Two of these, crossed, hold the front of a folding chair to width and let it close. Each runs from one front foot to the opposite seat rail. The datum is on the centreline, level with the lower pins.

- Lower pin: 264 mm to one side. Upper pin: 237.5 mm to the other side, 495.7 mm up. Crossing with its twin: on the centreline, 243 mm up. All are 6 mm rivets running fore and aft.
- As the chair closes, the upper pins must stay 26.5 mm nearer the middle than the lower ones. The yokes absorb 2 mm.
- Each yoke leaves 10.8 mm for the part's thickness. Its web is 18.5 mm beyond the lower pin and 21.5 mm beyond the upper.
- Estimated load: 650 N across the chair at the upper pin.
- Outdoors; 120,000 a year.

A straight member misses the crossing: the line between the end pins passes 261 mm up, not 243. Nor would it keep the 26.5 mm difference, which would shrink by about 20 mm on closing. So the tube runs straight through the crossing and bends 15° near its foot. The difference then stays between 26.5 and 28.2 mm.

The load acts 253 mm above the crossing and gives 164 N·m there. Flat S355 tube, 25 × 10 × 1.5 mm and standing on edge to this load, keeps 502 mm³ at the hole: 327 MPa. A 1.2 mm wall would pass yield at about 390.

The bend is made on edge, so its radius is a generous 100 mm. The ends run 10 mm past the upper pin and 8 mm past the lower, and can turn inside the yokes. The tube is bent, drilled 6.3 mm and powder coated.

The part in CadQuery (millimetres):

```python
"""Cross tube."""

from math import atan2, cos, degrees, radians, sin, tan
import cadquery as cq


def polar(length, angle):
    return cq.Vector(length * cos(radians(angle)), length * sin(radians(angle)), 0)


def bearing(line):
    return degrees(atan2(line.y, line.x))


def meet(p, p_angle, q, q_angle):
    """Where two lines cross."""
    return p + polar((q - p).dot(polar(1, q_angle - 90)) / sin(radians(q_angle - p_angle)), p_angle)


RAIL_TUBE = (22, 2)
BRACE_TUBE = (25, 10, 1.5)
TUBE_CORNER = 2
BUSH_PROUD = 1
HOLE_6 = 6.3
OVERHANG = 10
BUSH_LENGTH = RAIL_TUBE[0] + 2 * BUSH_PROUD
UPRIGHT_X, LEG_X = 264, 297
REAR_ANGLE = 64.5
FRONT_ANGLE = 119
SEAT_ANGLE = 22.5
REAR_LEG, FITTING_AT, FITTING_UP, FITTING_OUT = 680, 369, 76, 21
PLATE_DROP = 24
RAIL_YOKE = 442
LEG_YOKE = 42
YOKE_DROP = 29
APEX, FITTING_PIVOT = polar(REAR_LEG, REAR_ANGLE), polar(FITTING_AT, REAR_ANGLE)
MAIN = FITTING_PIVOT + polar(FITTING_UP, REAR_ANGLE) + polar(FITTING_OUT, REAR_ANGLE + 90)
LEG_HEAD, RAIL = APEX + polar(PLATE_DROP, FRONT_ANGLE - 90), MAIN + polar(PLATE_DROP, SEAT_ANGLE - 90)
FRONT_FOOT = meet(LEG_HEAD, FRONT_ANGLE, cq.Vector(0, 0, 0), 0)
LOW_YOKE, HIGH_YOKE = FRONT_FOOT + polar(LEG_YOKE, FRONT_ANGLE), RAIL + polar(RAIL_YOKE, SEAT_ANGLE) + polar(YOKE_DROP, SEAT_ANGLE - 90)
LOW_REACH = 21
HIGH_REACH = 24
LUG = 5
CROSS_AT, CROSS_KNEE, CROSS_R, CROSS_ENDS = 243, 262, 100, (OVERHANG, 8)
CROSS_LOW = cq.Vector(LEG_X - BUSH_LENGTH / 2 - LOW_REACH, 0, 0)
CROSS_HIGH = cq.Vector(UPRIGHT_X - LUG / 2 - HIGH_REACH, (HIGH_YOKE - LOW_YOKE).Length, 0)
CROSS_MID = cq.Vector(0, CROSS_AT, 0)
CROSS_PATH = [cq.Vector(-CROSS_HIGH.x, CROSS_HIGH.y, 0), CROSS_MID + polar(CROSS_KNEE, -bearing(CROSS_HIGH - CROSS_MID)), CROSS_LOW]


def tube_section(tube, inset):
    return (
        cq.Sketch()
        .rect(tube[0] - 2 * inset, tube[1] - 2 * inset)
        .vertices()
        .fillet(TUBE_CORNER - inset)
        .reset()
    )


def bent_tube(tube, path, radius, overhangs, holes, hole_d):
    """From pivot to pivot; a flat tube's width lies across z."""
    first, corner, last = path
    heading = (corner - first).normalized()
    leaving = (last - corner).normalized()
    start = first - heading * overhangs[0]
    end = last + leaving * overhangs[1]
    setback = radius * tan(heading.getAngle(leaving) / 2)
    bend_start = corner - heading * setback
    bend_end = corner + leaving * setback

    line = (
        cq.Workplane("XY")
        .moveTo(start.x, start.y)
        .lineTo(bend_start.x, bend_start.y)
        .tangentArcPoint((bend_end.x, bend_end.y), relative=False)
        .lineTo(end.x, end.y)
        .wire()
    )
    plane = cq.Plane(origin=start, xDir=cq.Vector(-heading.y, heading.x, 0), normal=heading)
    outside = cq.Workplane(plane).placeSketch(tube_section(tube, 0)).sweep(line)
    bore = cq.Workplane(plane).placeSketch(tube_section(tube, tube[-1])).sweep(line)
    drills = (
        cq.Workplane("XY")
        .workplane(offset=-tube[1])
        .pushPoints([(p.x, p.y) for p in holes])
        .circle(hole_d / 2)
        .extrude(2 * tube[1])
    )
    return outside.cut(bore).cut(drills)


result = bent_tube(BRACE_TUBE, CROSS_PATH, CROSS_R, CROSS_ENDS, [CROSS_PATH[0], CROSS_MID, CROSS_LOW], HOLE_6)
```
